The screw cap on a drone's spray tank needs a seal: one a machine, 2,400 a year.

Datum is the mouth of the filler neck. Its end face is a narrow ring, 99.2 mm inside and 102 mm outside. With the cap tight, the cap's flat roof stands 2 mm above it. The recess under that roof is 102 mm across. An air valve in the middle of the cap, 8 mm across, has to stay free.

The cap comes off many times a day, and the seal must not drop out or stay behind on the neck. It slides on the neck's face as the cap turns. Pressure is only the head of the liquid when the machine tips, some 4 kPa. The liquid is water-based spray.

At 4 kPa a flat ring does the job, cut on a steel-rule die from EPDM sheet, which suits water-based sprays.

The sheet is 2.5 mm thick and the closed gap 2 mm, so the ring is squeezed by a fifth. The neck's face is only 1.4 mm wide, so it seats into the rubber without much torque on the cap.

The outside diameter is 103 mm, 1 mm over the recess. The ring is pressed in and holds itself there when the cap is lifted. The inside diameter is 93 mm. That gives a band 5 mm wide, which covers the neck's face with about 3 mm to spare inside, stays flat when handled and leaves the valve free.

The model, in CadQuery:

```python
"""Cap seal."""

import cadquery as cq

NECK_D = 106
THREAD_DEPTH = 2
THREAD_PLAY = 0.3
SEAL_T = 2.5


def ring(outer, bore, length):
    return cq.Workplane("XY").circle(outer / 2).circle(bore / 2).extrude(length)


THREAD_ROOT = NECK_D / 2 - THREAD_DEPTH
CAP_MINOR = 2 * (THREAD_ROOT + THREAD_PLAY)
SEAL_SEAT = CAP_MINOR - 0.6
SEAL_D = (SEAL_SEAT + 1, NECK_D - 13)

result = ring(*SEAL_D, SEAL_T)
```
